Behind each yoke-mounted servo in a robot's shoulders and waist, a side piece must hold the free-running bearing opposite the driven end. The bearing is 24 mm outside, 15 mm inside and 5 mm wide, and sits on a stub that turns with the servo; the yoke's base is 54 mm wide and 10 mm thick, and offers three M4 threads at 10 mm pitch in its end, on a line 53 mm from the bearing's axis. When the unpowered torso comes to rest on its buffers, the bearing pushes with about 700 N in the plane of the piece, mainly away from the yoke's base (an estimate). Six are needed a year, and each must go on last, from the side, over the stub.

The load lies in the plane of the piece, so a flat plate is enough: 6061-T6, laser-cut, with only the bearing seat bored afterwards.

Thickness is 5 mm, the bearing's own width, so the ring is supported over all its length but the 0.5 mm of the chamfer. The seat is bored 23.99 mm for a light press, with a 0.5 mm chamfer on the inner face to start the ring.

The outline is a 54 mm round about the axis that runs straight into a 54 mm wide foot, as wide as the yoke's base. Beside the seat, 54 - 24 = 30 mm of metal remains. At 700 N that is 700 / (30 x 5) = 4.7 MPa, so stiffness and screw room set the size, not strength. Three 4.5 mm clearance holes let the plate line up on the stub before its screws are tightened.

The part in FreeCAD (millimetres):

```python
"""Idler cheek."""

import FreeCAD as App
import Part
from FreeCAD import Vector

CLEAR = {2.5: 2.9, 3: 3.4, 4: 4.5, 5: 5.5, 6: 6.6}
LEAD_IN = 0.5
JOURNAL = 15  # bore of the 6902, 6802, 6002 and 6202 bearings
TIGHT = 0.01
BEARINGS = {6902: (28, JOURNAL, 7), 6802: (24, JOURNAL, 5), 6002: (32, JOURNAL, 9), 6202: (35, JOURNAL, 11), 6805: (37, 25, 7), 6800: (19, 10, 5)}  # outside, bore, width
CHEEK_BEARING_D = BEARINGS[6802][0]
CHEEK_SEAT = CHEEK_BEARING_D - TIGHT  # N7
YOKE_W = 54
YOKE_T = 10
YOKE_REACH = 58
CHEEK_T = 5
YOKE_ROW = (-10, 0, 10)  # screws in each end of a yoke base
CHEEK_HOLES = [(YOKE_T / 2 - YOKE_REACH, y) for y in YOKE_ROW]


def cheek():
    r = YOKE_W / 2
    end = -(YOKE_REACH + CHEEK_T / 2)
    sides = Part.makePolygon([Vector(0, r, 0), Vector(end, r, 0), Vector(end, -r, 0), Vector(0, -r, 0)])
    nose = Part.Arc(Vector(0, -r, 0), Vector(r, 0, 0), Vector(0, r, 0)).toShape()
    outline = Part.Wire(sides.Edges + [nose])
    plate = Part.Face(outline).extrude(Vector(0, 0, CHEEK_T))
    holes = [Part.makeCylinder(CLEAR[4] / 2, CHEEK_T + 2, Vector(x, y, -1)) for x, y in CHEEK_HOLES]
    return plate.cut(holes)


part = cheek()
part = part.cut(Part.makeCylinder(CHEEK_SEAT / 2, CHEEK_T + 2, Vector(0, 0, -1)))
part = part.cut(Part.makeCone(CHEEK_SEAT / 2, CHEEK_SEAT / 2 + LEAD_IN, LEAD_IN, Vector(0, 0, CHEEK_T - LEAD_IN)))

result = part
Part.show(result)
```
